Before each dive the crew of a small submersible make up for their own weight with loose ballast under the couches.
- Ten pieces per boat, 20 a year, together at least 55 kg.
- Each no more than 7 kg, as it is lifted at arm's length, often in gloves.
- They lie in stacks of up to four on flat trays, over two upright M8 studs 240 mm apart, and are held by nuts on 16 mm washers.
- They come up between two rails 159 mm apart and two frames 347 mm apart. The couch boards lie 113 mm above the tray.
- They mustn't shift when the boat rolls, or pinch fingers when a stack is taken apart.
- Damp, salty air.

Steel plate is the cheapest weight that stacks flat. A piece 300 × 150 mm passes the rails and frames with room to spare, and at 19 mm thick it weighs 5.8 kg once its holes are cut. Ten make 58 kg. Four stacked are 76 mm high, which leaves room for the nuts under the boards.

The hand hole is a slot of 130 × 50 mm. It lies 10 mm off the middle on purpose. If each plate is laid the other way round from the one below, the slots are 20 mm out of line, which leaves a ledge to lift by.

The width of the slot is set by the way to that ledge: a gloved finger needs about 25 mm, and the slots overlap by 30 mm. Slots 32 mm wide would overlap by only 12 mm.

Flat on its tray, the lowest plate of each stack would have no ledge at all. The tray's designer is therefore asked for two steel bars of 150 × 30 × 19 mm per stack, laid across the tray under the ends of the lowest plate and drilled 11 mm for the studs. They give it the same 19 mm of height for the fingertips that the other plates have in the slot below them. Four on their bars stand 95 mm high, or 106 mm with washers and nuts, which still clears the boards.

Two 11 mm holes drop easily over the M8 studs, and the nuts stop the plates from shifting. Corners are rounded to 10 mm. The outline is laser-cut in S355, and paint keeps the rust off. The edges are drawn square; as hands meet them, they are broken by at least 0.3 mm before painting.

The part in build123d (millimetres):

```python
"""Trim weight. 5.8 kg; so many are taken on as the day's crew and kit call for. Each is laid the other way round from the one below, which puts their hand holes 20 mm out of line."""

from build123d import *

T19 = 19.05
CLEAR = {4: 4.5, 5: 5.5, 6: 6.6, 8: 9, 10: 11, 12: 13.5, 16: 17}  # ISO 273: medium to M12, fine for M16
SIDES = (-1, 1)  # the plate's two ends
TRIM_L = 300
TRIM_W = 150
TRIM_HOLES = 240
TRIM_GRIP = (130, 50, 10)  # the hand hole: length, width, offset; two plates leave 30 open for a gloved finger


def holes(d, *centres):
    """Round holes in the open sketch."""
    with Locations(*centres):
        Circle(d / 2, mode=Mode.SUBTRACT)


TRIM_SCREWS = [(side * TRIM_HOLES / 2, 0) for side in SIDES]

with BuildPart() as weight:
    with BuildSketch():
        RectangleRounded(TRIM_L, TRIM_W, 10)
        with Locations((0, TRIM_GRIP[2])):
            SlotOverall(*TRIM_GRIP[:2], mode=Mode.SUBTRACT)
        holes(CLEAR[10], *TRIM_SCREWS)
    extrude(amount=T19)  # the cut edges are drawn square; they are broken by at least 0.3 before painting

result = weight.part
```
